This part holds one geared rotor drive of a small quadcopter between its two thin shells, with the rotor axis and the shell joint as datum. It seats two 5 x 2.5 mm ball bearings with their outer faces at z -7.7 and 8.5, and an upright 8.5 x 20 mm motor 10.8 mm inboard, its shaft end at z -6.9 and its 3.5 mm pinion passing down; a 19.2 mm gear turns below z -8.9. The shells offer a 6.6 mm socket with its roof at z 8.5, a ledge at z -7.7 from radius 11.1 to 11.9 mm, two slots 1.7 mm wide across the arm from radius 11.9 mm with floors at z -5, and two 1.7 mm screws 21.8 mm inboard, 5.5 mm to each side, that clamp between z -1 and 0; the rotor pulls with 0.6 N and 6 mN m, the motor sheds 1.6 W, and 200,000 are needed a year.

Gear centres have to stay at 10.8 mm while the motor is warm, so one moulding holds both axes. PA6 keeps its grip in that heat better than PP would.

The bearing tube is 6.4 mm across, with a seat and shoulder at each end. The motor's sleeve is 10.3 mm across and 14.6 mm deep, with a 5 mm hole in its floor for the pinion. Three crush ribs in each seat stand 0.1 mm into the part, so they centre and grip it without a tight moulding tolerance. Windows 4.4 mm wide in both sides of the sleeve let air reach the can.

A thin bridge crosses above the gear and ends in stepped feet, which stand on the ledge and in the slots. Two 1 mm ears take the clamping screws. Together they resist tilt and torque. A web joins tube and sleeve, and the outer faces taper both ways from the ears, where the mould parts.

The part in CadQuery (millimetres):

```python
"""Motor holder."""

import math
import cadquery as cq

ROTOR_PITCH = 180
REACH = ROTOR_PITCH / math.sqrt(2)
DRAFT = 0.6
CLEAR_D = 1.9
NECK_U, NECK_V = 105.5, 5.5  # two screws through each holder's ears
MODULE = 0.3
PINION_TEETH = 9
GEAR_TEETH = 63
CENTRES = MODULE * (PINION_TEETH + GEAR_TEETH) / 2
MOTOR_D = 8.5
MOTOR_Z = -6.9
BEARING_D, BEARING_W = 5, 2.5
HOLDER_Z, HOLDER_TOP, TUBE_D, SLEEVE_TOP, EAR = -7.7, 8.5, 6.4, 7.7, 1
CRUSH, CRUSH_R = 0.1, 0.35  # how far the holder's ribs stand into motor and bearings, and their radius
FOOT_W, FOOT_V, FOOT_TIP, FOOT_Z = 1.6, 11.8, 13.3, -5  # the holder's stepped feet: thickness, the ends of both steps, the upper step's sole
WINDOW_X, WINDOW_W, WINDOW_TOP = -0.7, 4.4, 5.2  # cooling windows in the motor's sleeve


def turned(points, x=0):
    """A profile of (radius, z) points, revolved about the upright axis at x."""
    return cq.Workplane("XZ", origin=(x, 0, 0)).polyline(points).close().revolve(360, (0, 0, 0), (0, 1, 0))


def rib(long, wide, tip, root, x=0, y=0, draft=DRAFT):
    """A drafted rib or pocket along z, long in x and wide in y at its tip."""
    grow = abs(tip - root) * math.tan(math.radians(draft))
    return cq.Workplane("XY", origin=(x, y, root)).rect(long + 2 * grow, wide + 2 * grow).extrude(tip - root, taper=draft)


def crush_rib(floor, mouth):
    """It runs out in a cone before the seat's mouth."""
    way = math.copysign(1, mouth - floor)
    return turned([(0, floor - 0.2 * way), (CRUSH_R, floor - 0.2 * way), (CRUSH_R, mouth - 0.8 * way), (0.03, mouth - 0.2 * way), (0, mouth - 0.2 * way)])


middle, sleeve = -EAR / 2, MOTOR_D + 1.8
holder = cq.Workplane("XY")
for x, d, top in ((0, TUBE_D, HOLDER_TOP), (-CENTRES, sleeve, SLEEVE_TOP)):  # bearing tube and motor sleeve
    holder = holder.add(turned([(0, HOLDER_Z), (d / 2, HOLDER_Z), (d / 2 + 0.15, middle), (d / 2, top - 0.5), (d / 2 - 0.2, top), (0, top)], x))

web = (  # the web between them
    cq.Workplane("YZ", origin=(-2, 0, 0))
    .polyline([(-0.4, HOLDER_Z + 1), (0.4, HOLDER_Z + 1), (0.5, middle), (0.4, 5), (-0.4, 5), (-0.5, middle)])
    .close()
    .extrude(-5)
)
holder = holder.combine().union(web)

holder = holder.union(rib(0.7, 2 * FOOT_V - 1, HOLDER_Z, -0.2))  # the bridge over the gear, on two stepped feet
for wing in (1, -1):
    holder = holder.union(rib(FOOT_W - 0.06, 1.2, HOLDER_Z, -0.2, 0, wing * (FOOT_V - 0.6)))
    holder = holder.union(rib(FOOT_W, FOOT_TIP - FOOT_V + 1.2, FOOT_Z, -0.2, 0, wing * (FOOT_TIP + FOOT_V - 1.2) / 2))

for wing in (1, -1):
    ear = cq.Vector(NECK_U - REACH, wing * NECK_V, -EAR)
    root = cq.Vector(-CENTRES - 2.5, wing * 1.2, -EAR)
    arm = ear - root
    slot = (
        cq.Workplane("XY", origin=((ear + root) * 0.5).toTuple())
        .slot2D(arm.Length + 4.6, 4.6, math.degrees(math.atan2(arm.y, arm.x)))
        .extrude(EAR)
    )
    screw = cq.Workplane("XY", origin=ear.toTuple()).circle(CLEAR_D / 2).extrude(EAR)
    holder = holder.union(slot.cut(screw))

# two bearing seats with lead-ins
seat, bore = BEARING_D / 2 + 0.03, BEARING_D / 2 - 0.45
holder = holder.cut(turned([
    (0, HOLDER_Z),
    (seat + 0.15, HOLDER_Z),
    (seat, HOLDER_Z + 0.3),
    (seat, HOLDER_Z + BEARING_W),
    (bore + 0.12, HOLDER_Z + BEARING_W),
    (bore, HOLDER_TOP - BEARING_W),
    (seat, HOLDER_TOP - BEARING_W),
    (seat, HOLDER_TOP - 0.3),
    (seat + 0.15, HOLDER_TOP),
    (0, HOLDER_TOP),
]))

# the motor's seat
seat = MOTOR_D / 2 + 0.02
holder = holder.cut(turned([(0, HOLDER_Z), (2.5, HOLDER_Z), (2.5, MOTOR_Z), (seat, MOTOR_Z), (seat + 0.15, SLEEVE_TOP), (0, SLEEVE_TOP)], -CENTRES))

# the windows open downward, between the sleeve's floor ring and its top ring, so that the air in the arm reaches the motor's can
for wing in (1, -1):
    holder = holder.cut(rib(WINDOW_W, 3, WINDOW_TOP, HOLDER_Z - 1, WINDOW_X - CENTRES, wing * 4.9))

for x, d, floor, mouth in (
    (-CENTRES, MOTOR_D, MOTOR_Z, SLEEVE_TOP),
    (0, BEARING_D, HOLDER_Z + BEARING_W, HOLDER_Z),
    (0, BEARING_D, HOLDER_TOP - BEARING_W, HOLDER_TOP),
):  # three straight crush ribs centre and grip each of them
    bead = crush_rib(floor, mouth).val()
    beads = cq.Workplane("XY").polarArray(d / 2 - CRUSH + CRUSH_R, 60, 360, 3).eachpoint(lambda loc: bead.moved(loc))
    holder = holder.union(beads.translate((x, 0, 0)))

result = holder
```
